- Closes the back of a robot's shoulder reducer, holds its motor and keeps the oil in. The axis is level.
- Datum: the reducer's rear face. It has a 371 mm bore and twelve M8 threads on a 406 mm circle, the first at 15°.
- Outside them, a ring of M16 screw heads leaves 466 mm free.
- Motor: its face stands 35 mm behind the datum. Pilot 114.3 mm, 8 mm long, with an O-ring; four 12 mm screws on a 200 mm circle, at 45°, reaching 15 mm in. A 59 mm gear on its shaft passes through.
- Load: a 42 kg motor whose weight acts about 200 mm out, and 130 Nm of peak torque.
- Oil must be filled, drained and checked from behind, with M20 x 1.5 plugs.
- 1,000 a year.

The weight makes 42 × 9.81 × 0.2 = 82 Nm, little for a plate this wide. Position and tightness set the shape instead. I choose ductile iron, sand-cast with the motor's face up, because a raised seat on a wide disc would turn most of a solid blank into chips.

The disc is 18 mm thick at its rim, with a web of 16 mm, and rises to the motor's face at 35 mm. A 7 mm spigot, 0.12 mm under the reducer's bore, centres it. The spigot is loose and seals nothing, so the face round it gets flange sealant, inside the M8 screws. The 114.3 mm motor bore runs right through, so the gear passes, and its mouth has a shallow ramp for the O-ring.

The motor's threads are blind: 26 mm with the drill's point, in 33 mm of iron, so no oil creeps along the screws. Three plug threads sit 160 mm from the axis, at the top, the bottom and level with it.

The model, in FreeCAD:

```python
"""Motor flange. z = 0 is the reducer's rear face; z points to the motor, and y points down."""

import math
import FreeCAD as App
import Part
from FreeCAD import Vector

STOCK = 3  # on cast faces that are machined
LEAD_IN = 0.8
RAMP = math.tan(math.radians(60))  # length of a 30 degree lead-in for an O-ring or a seal's lip, by its rise
MOTOR_RAMP = 1
LARGE_PLAY = 0.12
DRILL_POINT = 0.3  # height of the 118 degree point, in diameters
PITCH = {3: 0.5, 4: 0.7, 5: 0.8, 6: 1, 8: 1.25, 10: 1.5, 12: 1.75, 16: 2, 20: 2.5, 24: 3}
CLEARANCE = {3: 3.4, 4: 4.5, 5: 5.5, 6: 6.6, 8: 9, 10: 11, 12: 13.5, 16: 17.5, 20: 22, 24: 25}
COUNTERBORE = {6: 11, 8: 15, 10: 17.5, 12: 20, 16: 26}
PLUG_D = 20
PLUG_PITCH = 1.5
TOOLING_D = 9  # holes by which a casting is screwed to the fixture

HERE = App.Placement()


def up(z):
    return App.Placement(Vector(0, 0, z), App.Rotation())


def polar(radius, angle):
    return radius * math.cos(math.radians(angle)), radius * math.sin(math.radians(angle))


def evenly(count, start=0.0):
    return [start + 360 * k / count for k in range(count)]


def circle_of(place, radius, angles):
    return [place * App.Placement(Vector(*polar(radius, angle), 0), App.Rotation()) for angle in angles]


def segments(points):
    """The lines (start, end) and arcs (start, middle, end) of an outline."""
    bends = []
    for before, (x, z, *radius), after in zip(points[-1:] + points[:-1], points, points[1:] + points[:1]):
        corner = Vector(x, 0, z)
        if radius:
            back = (Vector(before[0], 0, before[1]) - corner).normalize()
            ahead = (Vector(after[0], 0, after[1]) - corner).normalize()
            half = back.getAngle(ahead) / 2
            leg, rise = radius[0] / math.tan(half), radius[0] / math.sin(half) - radius[0]
            bends.append((corner + back * leg, corner + (back + ahead).normalize() * rise, corner + ahead * leg))
        else:
            bends.append((corner,))
    runs = [run for bend, following in zip(bends, bends[1:] + bends[:1]) for run in (bend, (bend[-1], following[0]))]
    return [run for run in runs if (run[0] - run[-1]).Length > 1e-6]


def sketch(points):
    edges = [(Part.LineSegment(*run) if len(run) == 2 else Part.Arc(*run)).toShape() for run in segments(points)]
    return Part.Face(Part.Wire(edges))


def spun(place, profile):
    """A profile in radius and z, revolved about the place's z."""
    body = sketch(profile).revolve(Vector(0, 0, 0), Vector(0, 0, 1), 360)
    return body.transformed(place.toMatrix())


def lead_in(r, outward, ramp):
    rise, slope = (ramp, RAMP) if ramp else (LEAD_IN, 1)
    return [(r, -rise * slope), (r + outward * (rise + 0.2 / slope), 0.2)]


def land(place, d, inner):
    """A faced ring."""
    return [spun(place, [(inner / 2, 0), (d / 2, 0), (d / 2, STOCK + 1), (inner / 2, STOCK + 1)])]


def recess(place, d, depth, ramp=0):
    """A bore with a flat floor; it has a lead-in, or a ramp for an O-ring."""
    r = d / 2
    return [spun(place, [(0, -depth), (r, -depth), *lead_in(r, 1, ramp), (0, 0.2)])]


def spigot(place, d, depth, outer, ramp=0):
    """A round pilot with a lead-in, or a ramp for a seal; its shoulder reaches to the diameter outer."""
    r, far = d / 2, outer / 2
    return [spun(place, [(r, -depth), (far, -depth), (far, 0.2), *lead_in(r, -1, ramp)[::-1]])]


def holes(places, d, depth, thread=0, pitch=0, sink=()):
    """Drilled holes; thread is the tapped length, sink a counterbore's diameter and depth."""
    drill = round(d - pitch + 0.001, 1) if thread else d
    r, core = d / 2, drill / 2
    profile = [(0, -depth - DRILL_POINT * drill), (core, -depth)]
    if thread:
        profile += [(core, -thread), (r, -thread)]
    if sink:
        profile += [(r, -sink[1]), (sink[0] / 2, -sink[1]), (sink[0] / 2, 2)]
    else:
        profile += [(r, 2)]
    hole = spun(HERE, profile + [(0, 2)])
    return [hole.transformed(place.toMatrix()) for place in places]


def tapped(places, d, engaged, pitch=0):
    pitch = pitch or PITCH[d]
    length = math.ceil(engaged + 2 * pitch)
    return holes(places, d, math.ceil(length + 2 * pitch), length, pitch)


def cleared(places, screw, depth, sunk):
    return holes(places, CLEARANCE[screw], depth + 1, sink=(COUNTERBORE[screw], sunk))


SPOT_DEPTH = 2
LARGE_PILOT = 114.3
LARGE_CIRCLE = 200
CARRIER_2_D = 370
MOTOR_FLANGE_T = 18
MOTOR_FLANGE_H = 35
MOTOR_FLANGE_CIRCLE = 203
MOTOR_FLANGE_PORTS = circle_of(up(MOTOR_FLANGE_T), 160, (0, 90, 270))  # level, drain and fill
MOTOR_FLANGE_PROFILE = [(54, 16), (70, 16, 8), (86, 2, 8), (171, 2), (173, -7), (188, -7), (189, -STOCK), (222, -STOCK), (221, MOTOR_FLANGE_T, 4), (136, MOTOR_FLANGE_T, 6),
                        (124, MOTOR_FLANGE_H + STOCK), (53, MOTOR_FLANGE_H + STOCK)]
MOTOR_FLANGE_CUTS = [
    # tooling holes
    *holes(MOTOR_FLANGE_PORTS, TOOLING_D, 20),
    # motor face
    *land(up(MOTOR_FLANGE_H), 264, 96),
    # motor pilot
    *recess(up(MOTOR_FLANGE_H), LARGE_PILOT, 21, MOTOR_RAMP),
    # reducer pilot
    *spigot(App.Placement(Vector(0, 0, -7), App.Rotation(Vector(1, 0, 0), 180)), CARRIER_2_D + 1 - LARGE_PLAY, 7, 450),
    # screws
    *cleared(circle_of(up(MOTOR_FLANGE_T), MOTOR_FLANGE_CIRCLE, evenly(12, 15)), 8, MOTOR_FLANGE_T, SPOT_DEPTH),
    # motor screws
    *tapped(circle_of(up(MOTOR_FLANGE_H), LARGE_CIRCLE / 2, evenly(4, 45)), 12, 15),
    # oil ports
    *tapped(MOTOR_FLANGE_PORTS, PLUG_D, 16, PLUG_PITCH),
]

body = spun(HERE, MOTOR_FLANGE_PROFILE)
for solid in MOTOR_FLANGE_CUTS:
    body = body.cut(solid)

result = body
Part.show(result)
```
